- Holds two ball bearings apart in the shaft housing of an underwater thruster.
- The housing's bore is 16 mm. Both bearings are 16 mm outside and 5 wide, with inner rings 10.9 mm across.
- Facing sides of the bearings: 9 mm apart, set by a 10 mm collar on the shaft.
- The inner rings and the collar turn at up to 2,500 rpm; the outer rings stand still.
- Sea pressure and thrust push along the shaft with 110 N. At worst all of it passes through this part.
- Dry, behind the shaft's seals.
- 160 a year.

Only the outer rings may be touched, since everything inside them turns. That makes a plain ring, turned from 6061-T6 bar and left bare because it stays dry.

It is 9 mm long, the same as the shaft's collar, so inner and outer rings sit at the same spacing and the bearings are not forced sideways. The outside is 15.9 mm, which slides into the 16 mm bore by hand.

The 13 mm bore clears the inner rings by about 1 mm all round and leaves a 1.45 mm wall. At 110 N that wall carries 110 / 66 mm² = 1.7 MPa, so nothing stronger is needed.

The model, in build123d:

```python
"""Bearing spacer."""

from build123d import *

PLAY = 0.025  # this ring has twice that a side in the housing's bore
BEARING_D = 16
BEARING_WIDTH = 5
BEARINGS_AT = (-10, 4)
RISING = (Align.CENTER, Align.CENTER, Align.MIN)
CUT = Mode.SUBTRACT


def disc(d, start, end, mode=Mode.ADD):
    with Locations((0, 0, start)):
        Cylinder(d / 2, end - start, align=RISING, mode=mode)


with BuildPart() as spacer:
    length = BEARINGS_AT[1] - BEARINGS_AT[0] - BEARING_WIDTH
    disc(BEARING_D - 4 * PLAY, 0, length)
    disc(BEARING_D - 3, 0, length, CUT)

result = spacer.part
```
